- Planet gear in the output stage of a small gearbox; three share the load.
- Meshes with a sun of 18 teeth on the axis and a fixed ring of 54 teeth, both module 0.7, 20°. Its own axis is 12.6 mm from theirs. Each mesh needs 0.08 mm of play, half of it from this gear.
- Turns on a 4.99 mm pin through a bought bush, 7 mm outside and 8 mm long, which is pressed into the gear.
- Room along the pin: 9.3 mm, between a steel carrier and a thrust washer. The bush must touch neither.
- The sun's teeth cover 9.0 mm of this length.
- Load: 57 N at each mesh, so 114 N on the pin. About 370 rpm on the pin at full load and 560 without load, in grease.
- Needed: 4,500 a year.

The distance of 12.6 mm less the sun's pitch radius of 6.3 leaves 6.3 for this gear: 18 teeth, 14 mm over the tips.

Each tooth works against both sun and ring and needs a hard skin over a tough core. So it is hobbed from 16MnCr5, case-hardened, and the bore ground.

The gear is 9 mm wide, which leaves 0.3 mm of end play. The 8 mm bush sits 0.5 mm inside each end, so only the gear's faces rub. At 114 N the bush sees 114/(5 x 8) = 2.9 MPa.

The 7 mm bore leaves 1.9 mm of steel under the tooth roots. Its ends have 0.3 mm chamfers to start the bush. The tooth ends are chamfered by 0.5 mm on both sides, so the gear slides into mesh either way round. Thinning each tooth by 0.04 mm gives its half of the play.

The model, in CadQuery:

```python
"""Second planet."""

import math
import cadquery as cq

EDGE = 0.3  # chamfer of turned edges
MODULE = 0.7
PLANET_Z = 18
BACKLASH = 0.04
TOOTH_CHAMFER = 0.5  # leads the teeth into mesh
BUSH_D = 7
PLANET_2_W = 9


def polar(r, angle):
    return r * math.cos(math.radians(angle)), r * math.sin(math.radians(angle))


def gear_outline(teeth, addendum=1, dedendum=1.25, thinner=BACKLASH):
    """Involute teeth; the first stands on +x."""
    pitch, pressure = MODULE * teeth / 2, math.radians(20)
    base, root, tip = pitch * math.cos(pressure), pitch - dedendum * MODULE, pitch + addendum * MODULE
    involute = lambda a: math.tan(a) - a
    half = lambda r: math.degrees((math.pi * MODULE / 2 - thinner) / (2 * pitch) + involute(pressure) - involute(math.acos(base / r)))
    foot, step = max(base, root), 360 / teeth
    radii = [foot + (tip - foot) * i / 4 for i in range(5)]
    outline = cq.Workplane("XY").moveTo(*polar(root, -half(foot)))
    for a in (step * i for i in range(teeth)):
        if root < foot:
            outline = outline.lineTo(*polar(foot, a - half(foot)))
        outline = (
            outline.spline([polar(r, a - half(r)) for r in radii[1:]], includeCurrent=True)
            .threePointArc(polar(tip, a), polar(tip, a + half(tip)))
            .spline([polar(r, a + half(r)) for r in radii[-2::-1]], includeCurrent=True)
        )
        if root < foot:
            outline = outline.lineTo(*polar(root, a + half(foot)))
        outline = outline.threePointArc(polar(root, a + step / 2), polar(root, a + step - half(foot)))
    return outline.close()


def spur_gear(teeth, width):
    """The teeth are chamfered at both ends."""
    tips, outline = MODULE * (teeth + 2), gear_outline(teeth, addendum=1.1)
    blank = cq.Workplane("XY").circle(tips / 2).extrude(width).edges("%CIRCLE").chamfer(TOOTH_CHAMFER)
    return blank.intersect(outline.extrude(width))


width = PLANET_2_W

result = (
    spur_gear(PLANET_Z, width)
    .cut(cq.Workplane("XY").circle(BUSH_D / 2).extrude(width))
    .edges("%CIRCLE")
    .edges(cq.selectors.RadiusNthSelector(0))
    .chamfer(EDGE)
)
```
